- Two battery packs stand on the floor of a robot's hull. This part stops their feet from sliding; they are lifted out upward.
- All positions are from the point on the floor midway between the packs.
- Each pack is 196 long (fore and aft), 78 wide and weighs 2.9 kg. Their centres lie 45.5 to the left and right. All pack edges have 4 mm chamfers.
- The hull's side walls stand 92 to the left and right, and cross walls stand 104 behind and 115 ahead.
- A spine is welded to the floor between the packs, centred on that point: 170 long (fore and aft), 12 thick and 112 high.
- The floor is 4 mm aluminium 5052 and must stay watertight.
- Shocks of 3 g: both packs together push with 171 N along the floor.
- A sprung lid holds the packs down.
- 30 needed a year.

One closed frame round both packs does the job of eight separate stops, and its opening comes off the laser in a single cut. It stops the packs fore and aft and outward; inward they meet the spine, which is 0.5 from each. The packs together take up 196 × 169. I add 0.3 all round, so the opening is 196.6 × 169.6. Its corners have a radius of 2, which the packs' chamfered corners clear.

The frame's sides are 5 wide. That leaves 2.2 to each side wall and 0.7 to the wall behind. It is 5 thick: the packs' lower chamfer takes up 4 of that and leads them in, and the last 1 mm meets their straight sides. That is little, and it relies on the lid holding the packs down.

It is cut from 6061 plate and welded to the floor, so no screw hole pierces the hull. The frame weighs about 50 g.

CAD program (CadQuery, mm):

```python
"""Battery cradle."""

import cadquery as cq

BATTERY = (196, 78, 118)
BATTERY_OFF = 45.5

x, y = BATTERY[0] / 2 + 0.3, BATTERY_OFF + BATTERY[1] / 2 + 0.3

opening = (
    cq.Workplane("XY")
    .box(2 * x, 2 * y, 5, centered=(True, True, False))
    .edges("|Z")
    .fillet(2)
)

result = (
    cq.Workplane("XY")
    .box(2 * (x + 5), 2 * (y + 5), 5, centered=(True, True, False))
    .edges("|Z")
    .fillet(4)
    .cut(opening)
)
```
